An upright shaft carries the turning forks of a forklift. Something has to close each end of it, held by one M16 screw in the shaft's end.

- Upper end: a gear with a 70 mm bore sits on the shaft, its flat face 0.5 mm above the shaft's end. It must not climb off. A fixed plate lies 4 mm above that face, with a 110 mm hole about the shaft.
- Lower end: the 80 mm shaft stands 0.9 mm out of a bearing. The inner ring's face reaches from 80 to 102 mm diameter. Around it is a housing bore of 126 mm that must not be touched, since the shaft turns in it.
- The shaft weighs about 23 kg; the forks' weight goes another way.
- Indoor air, some grease.
- One design for both ends is welcome, as only 120 a year are needed.

A plain disc does both jobs. Its diameter is set by the lower end: larger than the 80 mm shaft, so that it catches the bearing's ring, but no larger than that ring's 102 mm. At 100 mm it covers 10 mm of the ring all round, touches nothing that stands still, and leaves 13 mm to the housing.

At the upper end the same disc laps the gear's 70 mm bore by 15 mm all round, and turns in the fixed plate's hole with 5 mm to spare.

The shaft's own 230 N or so is little for 6 mm of S355. The screw pulls far harder: about 80 kN, if it is of class 8.8 and fully tightened. At the lower end the disc lies flat on the shaft, and is not bent. At the upper end it spans the gear's bore, yields at about 20 kN and dishes by 0.5 mm, until it bears on the shaft's end. There it stops, and still holds the gear down, so 6 mm will do. A 17.5 mm hole clears the M16 screw. The disc is laser cut from plate and zinc plated; it needs no turning, because neither its rim nor its hole locates anything.

CAD program (CadQuery, mm):

```python
"""Pivot washer."""

import cadquery as cq

CLEAR = {3: 3.4, 4: 4.5, 5: 5.5, 6: 6.6, 8: 9, 10: 11, 12: 13.5, 16: 17.5, 20: 22}  # ISO 273


def end_washer(d, screw):
    return cq.Workplane("XY").circle(d / 2).circle(CLEAR[screw] / 2).extrude(6)


def make_pivot_washer():
    return end_washer(100, 16)


result = make_pivot_washer()
```
